- Carries the customer's load on two ball blocks and takes its drive from a cylinder's carrier in front.
- Heights are from the cylinder's axis, depths from the rail's middle plane.
- Blocks: 34 wide, tops at 46, centres 36.5 either side of the table's middle. Each has four M4 threads on 26 x 26, 5 deep. They line up by their rear sides, 17 back.
- Drive: the carrier's face is 31 in front. On it two stops, 43.4 apart, reach to 40.5 in front, from height -16.5 to 16.5. They are screwed on last, and each can shift 0.25 either way along the travel to suit the part.
- Only thrust may pass, up to 340 N.
- Load plate: M6 in two rows 50 apart, spanning 60 and 120.
- Load 3,100 N, roll 50 N m.
- Room: up to height 60, 45 in front, 38 behind, 200 long.
- 2,000 a year.

Top and front wall form an angle of constant section, so it is extruded in 6063-T6, 144 mm long. The front wall is then milled away at both sides to leave a tongue 43.4 mm wide between the stops. It is 5 mm thick and stays 4.5 mm off the carrier's face, so no side load passes. A thrust of 340 N acting 20 mm below its root gives 6,800/(5 x 43.4²/6) = 4.3 MPa. The root corners have 2.6 mm radii.

The blocks need a truer seat than an extrusion gives. It is milled flat with a shoulder at the rear, and 0.6 mm of play at the front.

Above the blocks the top is 7 mm thick. The M4 heads sink 4.7 mm, below the load plate, and leave 2.3 mm under them. Beside the blocks it is 13.5 mm thick, and the M6 threads go right through there. Besides the eight holes for the load plate's two spans, each row has M6 holes at -40 and 0 from the table's middle, and the rear row three more at -17.5, 8 and 17.5.

CAD program (CadQuery, mm):

```python
"""Table."""

import cadquery as cq

M6 = 6
M4_CLEAR = 4.5
M4_SINK_D = 7.5
TABLE_TOP, TABLE_FRONT, TABLE_BACK, TABLE_BEVEL = 53, -40.5, 32, 7
TONGUE, TONGUE_END, TONGUE_ROOT = 43.4, -16.5, 2.6
TABLE_ROW = 25
TABLE_HOLES = [(x, y) for y in (-TABLE_ROW, TABLE_ROW) for x in (-60, -40, -30, 0, 30, 60)]  # M6
TABLE_LENGTH, TABLE_UNDER, TABLE_SKIRT, TABLE_WALL = 144, 39.5, 20, 5
EXTRA_HOLES = [(x, TABLE_ROW) for x in (-17.5, 8, 17.5)]  # M6
ADAPTER_TOP = 22
RUNNER_X = 36.5
RUNNER_WIDTH = 34
RUNNER_HEIGHT = 24
RUNNER_GRID = 26
RUNNER_HOLES = [(x * RUNNER_GRID / 2, y * RUNNER_GRID / 2) for x in (-1, 1) for y in (-1, 1)]
TABLE_SCREWS = [(end * RUNNER_X + x, y) for end in (-1, 1) for x, y in RUNNER_HOLES]
TABLE_SINK, RUNNER_PLAY = 4.7, 0.6


def beside_tongue(under):
    """What is milled from the front wall to leave the tongue."""
    notch = (
        cq.Workplane("XZ")
        .polyline([(TONGUE / 2, TONGUE_END - 1), (TONGUE / 2, under), (TABLE_LENGTH, under), (TABLE_LENGTH, TONGUE_END - 1)])
        .close()
        .extrude(-TABLE_FRONT)
        .edges("|Y and >Z and <X")
        .fillet(TONGUE_ROOT)
    )
    return notch.union(notch.mirror("YZ"))


def table_section():
    """Tongue, front, bevel, top and the runner's seat, as (y, z) corners."""
    seat, datum, side = ADAPTER_TOP + RUNNER_HEIGHT, RUNNER_WIDTH / 2, RUNNER_WIDTH / 2 + RUNNER_PLAY
    return [(TABLE_FRONT + TABLE_WALL, TONGUE_END), (TABLE_FRONT, TONGUE_END), (TABLE_FRONT, TABLE_TOP - TABLE_BEVEL),
            (TABLE_FRONT + TABLE_BEVEL, TABLE_TOP), (TABLE_BACK, TABLE_TOP), (TABLE_BACK, TABLE_UNDER),
            (datum, TABLE_UNDER), (datum, seat), (-side, seat), (-side, TABLE_UNDER),
            (TABLE_FRONT + TABLE_WALL, TABLE_UNDER)]


table = (
    cq.Workplane("YZ")
    .polyline(table_section())
    .close()
    .extrude(TABLE_LENGTH / 2, both=True)
    .edges(cq.selectors.NearestToPointSelector((0, TABLE_FRONT + TABLE_WALL, TABLE_UNDER)))
    .fillet(1.5)
    .edges("|X and <Z")
    .fillet(0.4)
    .edges("|X and >Y")
    .fillet(0.6)
    .cut(beside_tongue(TABLE_SKIRT))
)
table = (
    table.faces(">Z")
    .workplane(origin=(0, 0, TABLE_TOP))
    .pushPoints(TABLE_HOLES + EXTRA_HOLES)
    .hole(M6)
    .faces(">Z")
    .workplane(origin=(0, 0, TABLE_TOP))
    .pushPoints(TABLE_SCREWS)
    .cboreHole(M4_CLEAR, M4_SINK_D, TABLE_SINK)
)

result = table
```
